Two jumper blades, each 0.8 mm thick and 2.6 wide, drop side by side into one hole of a copper bar, and this part must press each against its end of the hole with about 20 N, in 500,000 blocks a year at up to 85 °C. Measured from a point on the hole's axis 8.0 mm below the bar's top, the hole is 6.4 mm long, 3.0 wide and spans heights 6.8 to 8.0, with the blades' middles 2.75 mm to either side. Below the bar there is a housing floor at -0.25, a boss 2 mm wide from 0.4 to 2.4 and a copper flange that hangs down to 4.7, starting 1.85 mm behind the middle plane; walls stand 2.3 mm to each side of that plane, and the roof above the hole is at 8.9.

Since the two forces are equal and opposite, one U can push both blades and load nothing but the copper. It is stamped and bent from stainless 301 strip, 0.4 mm thick, of the temper 1.4310 +C1900, and stress-relieved at 350 °C after bending.

The U sits round the boss. Its legs are 4.4 mm wide at the bottom, where the moment is greatest, and narrow to 2.6 mm at a height of about 3.9, below the flange, so that they also pass the 3.0 mm hole. Empty, the legs touch the ends of the hole. With both blades in, each pushes its leg in by its own 0.8 mm. A blade alone shifts the loose U by 0.4 mm, so that each leg bends by only 0.4 mm and the blade gets about 10 N, half of what is asked; for the full 20 N the other place must hold a blade too, or a blank 0.8 mm thick.

With 22 N at 6.9 mm above the base, the wide part sees 22 x 6.9 / 0.117, about 1,300 MPa, under the 1,900 or so at which this strip yields once it is stress-relieved; ordinary full-hard 301 yields at about 1,000 and would stay bent. The tips lean inward at 45° and end 2.3 mm from the middle, just inside the blades' inner faces at 2.35, so a blade slides down the slope instead of landing on an edge. All bends have a 1.6 mm inner radius.

The model, in FreeCAD:

```python
"""Jumper spring."""

import math

import FreeCAD as App
import Part
from FreeCAD import Vector

BLADE_W = 2.6
SPRING_T = 0.4
BEND_R = 4 * SPRING_T
STUB = (0.45, 0, 0)  # the straight end that a forming slide needs
JUMPER_W = 4.4
JUMPER_LEG, JUMPER_TIP = [(0.3, 80, BEND_R), (2.4, 0, 0)], [(2.8, 55, BEND_R), STUB]


def follow(place, run, t):
    """Where the middle of a strip of thickness t arrives after a run."""
    for length, turn, r in run:
        arm = math.copysign(r + t / 2, turn)
        bend = App.Placement(Vector(length, 0, arm), App.Rotation(Vector(0, 1, 0), -turn))
        place = place * bend * App.Placement(Vector(0, 0, -arm), App.Rotation())
    return place


def strip(place, run, t, width):
    """The side view of a run, extruded across the width."""
    low, high = Vector(0, -width / 2, -t / 2), Vector(0, -width / 2, t / 2)
    edges = [Part.LineSegment(place.multVec(low), place.multVec(high)).toShape()]
    for length, turn, r in run:
        start = follow(place, [(length, 0, 0)], t)
        middle = follow(place, [(length, turn / 2, r)], t)
        end = follow(place, [(length, turn, r)], t)
        for side in (low, high):
            if length:
                edges.append(Part.LineSegment(place.multVec(side), start.multVec(side)).toShape())
            if turn:
                arc = Part.Arc(start.multVec(side), middle.multVec(side), end.multVec(side))
                edges.append(arc.toShape())
        place = end
    edges.append(Part.LineSegment(place.multVec(low), place.multVec(high)).toShape())
    profile = Part.Face(Part.Wire(Part.sortEdges(edges)[0]))
    return profile.extrude(Vector(0, width, 0))


origin = App.Placement()
leg = strip(origin, JUMPER_LEG, SPRING_T, JUMPER_W)
tip = strip(follow(origin, JUMPER_LEG, SPRING_T), JUMPER_TIP, SPRING_T, BLADE_W)
half = leg.fuse(tip).removeSplitter()
spring = half.fuse(half.mirror(Vector(0, 0, 0), Vector(1, 0, 0))).removeSplitter()

result = spring
Part.show(result)
```
